Three identical links per aeroplane, 60,000 a year, join a small servo's arm to a control surface.

At the servo, the arm is 1.5 mm thick with a 1.35 mm hole, 12 mm from the servo's axis. The link must turn freely in it and not fall out, with no extra fastener. At the other end it screws into a bought nylon clevis with an M1.2 thread; the clevis's open end lies 17.5 mm from its pin and its thread is 9.5 mm deep.

Hole to pin is 37 mm, measured along the link. The pin's plane lies 2 mm to one side of the middle of the arm. The mechanic trims the surface by turning the clevis, and wants to shorten the link by up to 3 mm.

The servo can stall at 0.1 N m with its arm turned up to 36°, so the link sees up to 10 N, pushing or pulling. It is exposed to wet grass.

Wet grass and a 1.35 mm hole point to stainless wire of 1.2 mm, bent cold and left uncoated.

A Z-bend holds it in the arm without a fastener. The wire steps sideways by 4 mm through the hole, so each leg runs 2 mm from the arm's middle, and the long one lines up with the clevis. With bends of 1.25 mm radius, 1.5 mm of the step stays straight, just the arm's thickness. The short leg, 4 mm long, keeps it from slipping out.

The long leg ends 26 mm from the hole, so 26 − (37 − 17.5) = 6.5 mm lie in the clevis. A rolled thread 9.5 mm long leaves the 3 mm for trim. Over that length the wire is first ground to about 1.03 mm, because rolling raises the crests: on the full 1.2 mm they would reach about 1.36 mm, too thick for the clevis.

In compression the wire buckles at about π² × 190,000 × 0.10 / 37² = 137 N, far above 10 N. The 2 mm offset bends it by 20 N mm at the arm, falling to nothing at the pin. That makes about 120 MPa in the plain wire at the arm. Where the thread starts, 20.5 mm from the pin, 20 × 20.5 / 37 = 11 N mm are left, but they make about 160 MPa in its core, which is only 0.89 mm thick. Soft stainless wire yields at about 200 MPa, which leaves too little margin, so the wire must be bought hard-drawn, with a yield strength of at least 600 MPa; that is safe.

CAD program (OpenSCAD, mm):

```openscad
// Pushrod. Its Z-bend's middle is the origin; the long leg runs aft.

$fn = 96;

ROD_WIRE = 1.2;
ROD_STEP = 4;
ROD_BEND = 1.25;
ROD_TAIL = 4;
ROD_END = 26;

eps = 0.01;

// A bend out of the step and the leg that runs aft from it, to y = -end.
module leg(end) {
    translate([ROD_STEP / 2 - ROD_BEND, -ROD_BEND, 0])
        rotate_extrude(angle = 90)
            translate([ROD_BEND, 0])
                circle(d = ROD_WIRE);
    translate([ROD_STEP / 2, -ROD_BEND + eps, 0])
        rotate([90, 0, 0])
            cylinder(d = ROD_WIRE, h = end - ROD_BEND + eps);
}

module rod() {
    union() {
        rotate([0, 0, 180])
            leg(ROD_TAIL);
        rotate([0, 90, 0])
            cylinder(d = ROD_WIRE, h = ROD_STEP - 2 * ROD_BEND + 2 * eps, center = true);
        leg(ROD_END);
    }
}

rod();
```
